- Closes one side of a wafer robot's upright body. Both sides need one, and the far side's screw pattern is the mirror image. That makes 400 a year.
- Datum: middle of the opening's lower edge, x towards the spine, z up.
- Opening: x from -86 to 86 mm, z from 0 to 360 mm, between two lips and two end plates.
- Ledges 15 mm wide lie 1.5 mm below the lips along both upright edges. The outside should end flush with the lips.
- M4 threads in the ledges at x = 79, z = 12, 180 and 348, and at x = -79, z = 12 and 348. Pan heads, 8 mm across.
- A 117 x 70 mm label goes in the middle of one of them.
- No structural load. It comes off for service, and there is nothing to grip from outside.

The frame carries the loads, so this is only a skin: 1.5 mm 5052 sheet, laser-cut flat, exactly filling the step below the lips.

I cut it 171.2 x 359.2 mm, which leaves 0.4 mm on every side for the frame's tolerance. Five 4.5 mm holes match the threads, and an 8 mm head still lies 2.6 mm inside the long edge.

A flush panel in a close opening can't be picked out by hand. A notch in the lower edge, 12 mm wide and 2.1 mm deep, takes a screwdriver tip.

The far side's pattern is a mirror image, and a flat panel turned over is its own mirror image. One cut file therefore serves both sides, provided the edges are broken on both faces.

The part in CadQuery (millimetres):

```python
"""Side panel, drawn flat: y here is the brief's z, and the thickness runs along z."""

import cadquery as cq

CLEARANCE = {2: 2.4, 2.5: 2.9, 3: 3.4, 4: 4.5, 5: 5.5, 6: 6.6}
SHEET = 1.5
DEPTH = 214
HEIGHT = 360
CORNER = 20
LIP = 1
PANEL_X, PANEL_GAP = 79, 0.4
SPINE_PANEL_Z, REAR_PANEL_Z = (12, HEIGHT / 2, HEIGHT - 12), (12, HEIGHT - 12)
PANEL_HOLES = [(PANEL_X, z) for z in SPINE_PANEL_Z] + [(-PANEL_X, z) for z in REAR_PANEL_Z]
PANEL_W, PANEL_L = DEPTH - 2 * (CORNER + LIP + PANEL_GAP), HEIGHT - 2 * PANEL_GAP
PRY_X, PRY_W, PRY_H = -25, 12, 2.5  # notch in the panel's lower edge


notch = (
    cq.Workplane("XY")
    .box(PRY_W, 2 * PRY_H, SHEET, centered=(True, True, False))
    .edges("|Z")
    .fillet(1)
    .translate((PRY_X, 0, 0))
)

panel = (
    cq.Workplane("XY")
    .box(PANEL_W, PANEL_L, SHEET, centered=(True, True, False))
    .edges("|Z")
    .fillet(1)
    .translate((0, HEIGHT / 2, 0))
    .cut(notch)
    .faces(">Z")
    .workplane(origin=(0, 0, SHEET))
    .pushPoints(PANEL_HOLES)
    .hole(CLEARANCE[4])
)

result = panel
```
